Both ends of a vise's steel handle bar need a cap that is kind to the hand and keeps the bar from sliding out of its spindle.

The bar is 7 mm thick with a 0.6 mm end chamfer. A groove, 5.8 mm in diameter, runs from 3 to 6 mm from its end. The hole it slides through is 7.2 mm wide, in a round head of 13 mm diameter, and the cap strikes that head each time the bar drops. Users push on the cap with up to 120 N, sideways to the bar. It has to go on by hand, without glue, and stay on. Expect cutting oil and chips. The cap may stand out no more than 20 mm beyond the bar's end. We need 8,000 a year.

A soft cap can be stretched on and absorbs the knock against the head, so I mould it in TPE; 8,000 a year carries a small mould. The grade is a soft TPU of 80 Shore A, which resists oil: the common styrenic TPEs swell in cutting oil, and the cap would lose its grip on the bar. The bore is 13 mm deep, 6.75 mm wide at the mouth and 6.5 mm further in, so the 7 mm bar stretches it and is gripped. A bead inside drops into the bar's groove. It has 0.6 mm ramps on both sides, so it slides over the bar and also strips off the mould's core pin.

The mouth is 9.2 mm across, 1 mm more than the 7.2 mm hole on every side, so the cap stops the bar. From there the outside widens to 11.5 mm and closes in a dome, which gives fingers a hold and covers the steel edge. The mould parts at this widest ring, and two slides free the outside. The cap is 17 mm long and adds 4 mm to the bar's end.

The part in CadQuery (millimetres):

```python
"""End cap, moulded in oil-resistant TPU, 80 Shore A."""

import cadquery as cq

CAP_MOUTH_D, CAP_D, CAP_TAPER_L, CAP_L = 9.2, 11.5, 13, 17
CAP_DOME_R, CAP_FLAT_D = 4.5, 2.5
CAP_BORE, CAP_FLOOR_D, CAP_DEPTH = 6.75, 6.5, 13  # stretched over the bar
RING_BACK, RING_W, RING_D = 3, 3, 5.8  # groove near each end of the bar for the cap's bead
BEAD_RAMP = 0.6  # on both sides, so that the bead strips off its core pin

catch, entry = CAP_DEPTH - RING_BACK, CAP_DEPTH - RING_BACK - RING_W
cap = (
    cq.Workplane("XZ")
    .moveTo(CAP_FLAT_D / 2, CAP_L)
    .radiusArc((CAP_D / 2, CAP_TAPER_L), CAP_DOME_R)
    .lineTo(CAP_MOUTH_D / 2, 0)
    .lineTo(CAP_BORE / 2, 0)
    .lineTo(CAP_FLOOR_D / 2, entry)
    .lineTo(RING_D / 2, entry + BEAD_RAMP)
    .lineTo(RING_D / 2, catch - BEAD_RAMP)
    .lineTo(CAP_FLOOR_D / 2, catch)
    .lineTo(CAP_FLOOR_D / 2, CAP_DEPTH)
    .lineTo(0, CAP_DEPTH)
    .lineTo(0, CAP_L)
    .close()
    .revolve(360, (0, 0, 0), (0, 1, 0))
)

result = cap
```
